Thin lids on a floating robot are sealed by soft foam, which an eager hand can crush with a screwdriver. A small part round each screw must prevent that.

- Lid: 1.21 mm sheet with 11 mm holes.
- Foam: 4 mm free, to be 2.6 mm when closed, also with 11 mm holes.
- Below the foam is a flat face of 5052-H32 sheet with a 6.4 mm hole, and in the hole an M5 nut, pressed in from below and sunk under the face. The screw's head is 9.5 mm across or more.
- The part must press the lid down, and carry the full clamp force, up to 5 kN, past the foam.
- The screws are opened often, outdoors and wet.
- Each robot has 54 such places, so 1,620 are needed a year.

The answer is a flanged sleeve: its shank sets the gap, and its flange holds the lid. The shank is 3.81 mm long, which is 2.6 mm of foam plus 1.21 mm of lid. The foam is then squeezed by 35% however hard the screw is turned.

At 1,620 a year it is turned from 9/16 inch 6061 bar in one chucking. The flange keeps the bar's own 14.3 mm diameter, so its outside needs no cut, and it overlaps the 11 mm hole by 1.6 mm all round. It is 1 mm thick.

The shank is 10 mm in diameter, which leaves 0.5 mm all round for holes that do not quite line up. The bore is 5.5 mm for M5. With its 0.2 mm edge break the foot is 9.6 mm across, and round the 6.4 mm hole it bears on 40 mm². So 5 kN presses with 124 MPa, well below the yield of 6061-T6, and below that of the softer 5052-H32 sheet, which is about 160 MPa at least.

The part in OpenSCAD (millimetres):

```openscad
// Lid bush. Stands on the metal face below the foam (z = 0), through lid and gasket: the screw clamps metal, and the foam is squeezed by 35% at most.

$fn = 96;

LIGHT = 1.21;
GASKET_FITTED = 2.6;
LID_T = LIGHT;
CLEAR = 5.5; // M5
BUSH_D = 10;
BUSH_FLANGE = 14.287;
BUSH_RIM = 1;
BUSH_EDGE = 0.2;

bore = CLEAR / 2;
shank = BUSH_D / 2;
seat = GASKET_FITTED + LID_T;

// The half section (r, z), revolved about z.
rotate_extrude()
    polygon([
        [bore, 0],
        [shank - BUSH_EDGE, 0],
        [shank, BUSH_EDGE],
        [shank, seat],
        [BUSH_FLANGE / 2, seat],
        [BUSH_FLANGE / 2, seat + BUSH_RIM],
        [bore, seat + BUSH_RIM]
    ]);
```
